Design the output flange of a 4 kg robot arm. Levels are mm forward of the wrist centre, on the tool axis.

The tool side follows ISO 9409-1-31.5-4-M5, with its face at 73: a 40 spigot, a 20 recess 6 deep, four M5 on a 31.5 circle and a 5 pin hole on that circle. A lip seal runs on the 40 diameter between 63.5 and 67.5, at up to 92 rpm.

Behind, a crossed roller bearing with a 30 bore lies from 53 to 63, and its inner ring is clamped against your part. A gear cup has an 11 centring bore in its floor, from 48 to 51. Six M3 screws on a 17 circle come from inside the cup, through a clamp washer that ends at 56, and pull everything onto your part.

The load is 40 N, 50 in front of the face, with 16.5 N m of peak torque. Tools are changed often. 300 a year.

Frequent tool changes wear threads, and a seal lip wears its track, so the flange is steel, C45, turned and blackened. The seal's speed is only 0.19 m/s (92 rpm on 40 mm), for which I leave the track unhardened. Turning alone would leave a fine spiral that carries grease past the lip, so the 40 diameter is plunge-ground to Ra 0.4 before blackening.

The shape steps down from front to back. The 40 mm disc ends at 63 and forms the shoulder for the bearing's inner ring. A 30 mm seat follows inside the ring. It stops at 56.03, just 0.03 mm ahead of the clamp washer: the screws first close that gap and grip the ring, and the rest of their force goes through solid metal. An 11 mm spigot with 0.004 mm of play runs back to 48.5 and centres the gear cup.

The M5 threads are 7 mm deep. The six M3 threads enter from behind, also 7 mm, and end more than 2 mm short of the recess. A small dimple on the rim marks zero.

CAD program (FreeCAD, mm):

```python
"""Tool flange."""

import math
import FreeCAD as App
import Part
from FreeCAD import Vector

FLANGE_X = 73  # wrist centre to the tool face
LEAD = 0.5  # lead-in chamfer
CLOSE = 0.004  # play of a pilot which centres a strain wave gear, taken off the shaft; it is turned to suit its measured bore
MARK_D = 3
MARK_DEPTH = 1.2
PITCH = {2.5: 0.45, 3: 0.5, 4: 0.7, 5: 0.8, 8: 1.25, 10: 1.5, 12: 1.75}
POINT, MARK_POINT = math.tan(math.radians(20)), math.tan(math.radians(31))  # of a 140 and of a 118 degree drill, per mm of radius
CUP_W = 6
CUP_DEPTH = 18.5
CUP_BORE = 11
CUP_BOSS_PCD = 17
J6_BEARING = (30, 55, 10)
NOSE_LIP = 67.5
J6_SPLINE_X = 26.5
J6_BEARING_X = 53
J6_MARK = 14
TOOL_SPIGOT, TOOL_RECESS, TOOL_RECESS_L, TOOL_PCD, TOOL_PIN = 40, 20, 6, 31.5, 5  # ISO 9409-1-31.5-4-M5
PRESSER_HUB = 3
PRESSER_GAP = 0.03  # the hub is ground to stop this short of the tool flange: 6 kN of the screws' 21 close the gap and clamp the ring


def polar(r, angle):
    return r * math.cos(math.radians(angle)), r * math.sin(math.radians(angle))


def ring(pcd, count, start=0):
    return [polar(pcd / 2, start + 360 * k / count) for k in range(count)]


def broken(profile):
    """A turned profile of (r, z) or (r, z, chamfer), with its chamfers drawn."""
    points = []
    for a, p, b in zip(profile[-1:] + profile[:-1], profile, profile[1:] + profile[:1]):
        here = Vector(p[0], 0, p[1])
        if len(p) > 2:
            points += [here + (Vector(n[0], 0, n[1]) - here).normalize() * p[2] for n in (a, b)]
        else:
            points.append(here)
    return points


def turned(profile):
    points = broken(profile)
    face = Part.Face(Part.makePolygon(points + points[:1]))
    return face.revolve(Vector(0, 0, 0), Vector(0, 0, 1), 360)


def drilled(d, depth, kind):
    """Diameter and depth of the drill that opens these holes."""
    if kind == "tap":
        return round(d - PITCH[d], 2), depth + 2 * PITCH[d]
    return (d - 0.2, depth + 1) if kind == "ream" else (d, depth)


def hole_shape(d, depth, kind):
    (core, deep), r = drilled(d, depth, kind), d / 2
    foot = [(r, -depth), (core / 2, -depth)] if deep > depth else []
    point = MARK_POINT if kind == "mark" else POINT
    return turned([(0, 0), (r, 0), *foot, (core / 2, -deep), (0, -deep - point * core / 2)])


def hole_tools(spots, z, way, d, depth, kind):
    """Cutters whose mouths lie at height z and look that way."""
    tool = hole_shape(d, depth, kind)
    turn = App.Rotation(Vector(0, 0, 1), way)
    return [tool.transformed(App.Placement(Vector(x, y, z), turn).toMatrix()) for x, y in spots]


def spigot(d, play):
    return (d - play) / 2


CUP_SPOTS = ring(CUP_BOSS_PCD, 6)
J6_CUP_X = J6_SPLINE_X + CUP_W + CUP_DEPTH  # outside of the cup's floor
J6_BEARING_END = J6_BEARING_X + J6_BEARING[2]
PRESSER_END = J6_BEARING_X + PRESSER_HUB
FLANGE_END = PRESSER_END + PRESSER_GAP
UP, DOWN = Vector(0, 0, 1), Vector(0, 0, -1)

piece = turned([
    (0, J6_CUP_X - 2.5),
    (spigot(CUP_BORE, CLOSE), J6_CUP_X - 2.5, 0.3),
    (spigot(CUP_BORE, CLOSE), FLANGE_END),
    (J6_BEARING[0] / 2, FLANGE_END, LEAD),
    (J6_BEARING[0] / 2, J6_BEARING_END),
    (TOOL_SPIGOT / 2, J6_BEARING_END, 0.3),
    (TOOL_SPIGOT / 2, FLANGE_X, LEAD),
    (TOOL_RECESS / 2, FLANGE_X, LEAD),
    (TOOL_RECESS / 2, FLANGE_X - TOOL_RECESS_L),
    (0, FLANGE_X - TOOL_RECESS_L),
])

# tool screws, tool pin and flexspline screws
holes = hole_tools(ring(TOOL_PCD, 4, 45), FLANGE_X, UP, 5, 7, "tap")
holes += hole_tools([(0, TOOL_PCD / 2)], FLANGE_X, UP, TOOL_PIN, 7, "ream")
holes += hole_tools(CUP_SPOTS, FLANGE_END, DOWN, 3, 7, "tap")

# J6 zero mark: a dimple in the skin, cut from 1 mm outside it
mark_d = 2
holes += hole_tools([polar(TOOL_SPIGOT / 2 + 1, J6_MARK)], (NOSE_LIP + FLANGE_X) / 2, Vector(*polar(1, J6_MARK), 0),
                    mark_d, 1 + MARK_DEPTH * mark_d / MARK_D, "mark")

result = piece.cut(holes)
Part.show(result)
```
